- Holds a small motor in the neck of a gearbox, and must come off by hand when the motor is changed.
- Datum: the motor's rear face; distances run forward along its axis.
- Motor: 20 mm round with flats 15 mm apart, rear edges rounded 2 mm. A 10 mm boss stands 2 mm out behind, with the shaft through it.
- Two solder tags stick out past one flat, 3.2 mm forward, with 11.3 mm between them.
- The gearbox neck begins 13.7 mm forward; its flats are 8.65 mm from the axis.
- On each neck flat is a hook 6 mm wide and 1.7 mm high. Its holding face is 20.6 mm forward and slopes 10°; its ramp ends 17 mm forward.
- Load: a 17 g motor in a wall impact, about 2 N.
- Behind the motor there is 5.5 mm of room.
- Quantity: 12,000 a year.

Changing a motor by hand calls for a snap fit that survives many openings, so the strap is a U moulded in polypropylene, 1 mm thick. To pass the hooks each arm spreads about 1.65 mm over 20.6 mm: 1.5 x 1 x 1.65 / 20.6² = 0.6 % strain, which this plastic takes repeatedly.

The back bears on the motor's rear face. A 10.2 mm hole lets the boss through, and a 15 mm ring keeps material round it.

The arms are 9 mm wide beside the motor, so they pass between the solder tags. Near the neck they step outward over its flats and widen to 12 mm. That leaves 2.5 mm on each side of a 7 x 5.4 mm window.

The window's front edge lies level with the foot of the hook's holding face. As the arm springs in, it slides down the 10° slope and draws the motor tight.

CAD program (CadQuery, mm):

```python
"""Motor strap. z = 0 bears on the motor's cap; the arms run down to the hooks."""

from math import radians, tan
import cadquery as cq

DRAFT = 0.6
BOX_END = 26
NECK_END, NECK_WALL, NECK_PLAY = 37.3, 1.05, 0.1
HOOK_X = 30.4
HOOK_W = 6
RUN = 0.2
MOTOR_D = 20
MOTOR_AF = 15
MOTOR_L = 25
CAP_EDGE = 2
TAIL_D = 10
STRAP_T, STRAP_W, STRAP_END_W, STRAP_RING, STRAP_L, WINDOW_L = 1, 9, 12, 15, 22.7, 5.4
NECK_FLAT = MOTOR_AF / 2 + NECK_PLAY + NECK_WALL
STRAP_CATCH = HOOK_X - BOX_END - MOTOR_L


def strap_section(grow, end):
    """The room inside the strap, larger by grow, down to z = end; the arms open by the draft and step over the neck."""
    lean, step, over = tan(radians(DRAFT)), NECK_END - BOX_END - MOTOR_L + 0.4, NECK_FLAT + NECK_PLAY / 2
    flat, slant = MOTOR_AF / 2 + NECK_PLAY, 2.2
    side = [(over + grow + (step - end) * lean, end), (over + grow, step + grow / 4),
            (flat + grow - (step + slant) * lean, step + slant + grow / 4), (flat + grow, grow)]
    outline = [*side, *[(-x, z) for x, z in side[::-1]], side[0]]
    return cq.Sketch().polygon(outline).vertices(">Y").fillet(CAP_EDGE + grow).reset()


lean, flare = tan(radians(DRAFT)), NECK_END - BOX_END - MOTOR_L
edge = [(STRAP_END_W / 2 + (STRAP_L + flare) * lean, -STRAP_L), (STRAP_END_W / 2, flare),
        (STRAP_W / 2 - flare * lean, flare + 2), (STRAP_W / 2, STRAP_T)]

outside = cq.Workplane("XZ").placeSketch(strap_section(STRAP_T, -STRAP_L)).extrude(STRAP_END_W, both=True)
inside = cq.Workplane("XZ").placeSketch(strap_section(0, -STRAP_L)).extrude(STRAP_END_W, both=True)
width = (
    cq.Workplane("YZ")
    .polyline([*edge, *[(-y, z) for y, z in edge[::-1]]])
    .close()
    .extrude(MOTOR_D, both=True)
)
ring = cq.Workplane("XY").circle(STRAP_RING / 2).extrude(STRAP_T)
tail_hole = cq.Workplane("XY").circle((TAIL_D + RUN) / 2).extrude(STRAP_T)
window = (
    cq.Workplane("XY", origin=(0, 0, STRAP_CATCH))
    .box(2 * MOTOR_D, HOOK_W + 1, WINDOW_L, centered=(True, True, False))
)

result = outside.intersect(width).union(ring).cut(inside).cut(tail_hole).cut(window)
```
